A switchgear truck of up to 500 kg rolls on four of these wheels over indoor concrete and small sills. We need 1,200 a year.

The axle's centre is 85 mm above the ground. Its journal is 20 mm across, and a bought bronze bush, 20 × 26 × 39 mm, is pressed into the wheel and runs on it. The hub has 40 mm between the carrier's inner leg and a collar on the axle. Around the wheel the carrier is an upside-down channel, 50 mm wide inside, with its roof 175 mm above the ground. At each rear wheel two M8 weld nuts, 14 mm square, hang 6.5 mm below the roof, with their centres 33 and 61 mm behind the axle. The screws in them end 8.4 mm below the roof.

On an uneven floor two wheels may carry everything, so take 2.45 kN on one wheel, plus side push when the truck is steered by hand. It rolls slowly and seldom.

An axle 85 mm up sets the diameter at 170 mm, which leaves 5 mm under the carrier's roof. The nearer weld nut's lower edge is √(26² + 83.5²) = 87.4 mm from the axle's centre, so a rear wheel clears it by 2.4 mm. The chamfered end of its screw, 7 mm across, is √(29.5² + 81.6²) = 86.8 mm away, so the wheel clears that by at least 1.8 mm. At 1,200 a year a pattern soon pays, and sand-cast iron gives a hard tread and a ribbed shape without machining it from solid.

The tread is 28 mm wide and the hub 39 mm long, to match the bush and leave 1 mm of end play. The bush bears 2,450 / (20 × 39) = 3 MPa, little for bronze at walking pace.

Between hub and rim is a 6 mm web. Six radial ribs, 6 mm thick at the edge and 24 mm high across both faces, stiffen it against side push. Fillets join ribs and web.

The large diameter takes the wheel over a small sill. The tread's edges have a 9 mm radius, so it catches less on a sill that it meets at a slant, and scrubs less when steered. Only tread, hub faces and the 26 mm bore are turned; everything else stays as cast.

The model, in CadQuery:

```python
"""Wheel."""

import cadquery as cq

WHEEL_D = 170
WHEEL_W = 28
HUB_W = 39
WHEEL_BORE = 26

r, rim, hub, web, spokes = WHEEL_D / 2, WHEEL_W / 2, HUB_W / 2, 3, 6

# half section of the wheel, as (radius, z)
section = [
    (WHEEL_BORE / 2, -hub), (22, -hub), (23, -web), (r - 13, -web), (r - 12, -rim), (r, -rim),
    (r, rim), (r - 12, rim), (r - 13, web), (23, web), (22, hub), (WHEEL_BORE / 2, hub),
]
profile = (
    cq.Sketch()
    .polygon(section + section[:1])
    .vertices(cq.selectors.BoxSelector((22.5, -web - 1, -1), (r - 12.5, web + 1, 1)))
    .fillet(3)
    .reset()
    .vertices(">X")
    .fillet(9)
    .reset()
)

# cross section of a spoke
flank = [(3, 2 - rim), (3.8, -web - 0.5), (9, 0.5 - web), (9, web - 0.5), (3.8, web + 0.5), (3, rim - 2)]
corners = flank + [(-u, -v) for u, v in flank]
rib = (
    cq.Sketch()
    .polygon(corners + corners[:1])
    .vertices(cq.selectors.BoxSelector((-4, -web - 1, -1), (4, web + 1, 1)))
    .fillet(3)
    .reset()
    .vertices(">Y or <Y")
    .fillet(2)
    .reset()
)

result = cq.Workplane("XZ").placeSketch(profile).revolve(360, (0, 0, 0), (0, 1, 0))
spoke = cq.Workplane("YZ", origin=(18, 0, 0)).placeSketch(rib).extrude(r - 28)
for k in range(spokes):
    result = result.union(spoke.rotate((0, 0, 0), (0, 0, 1), k * 360 / spokes))
```
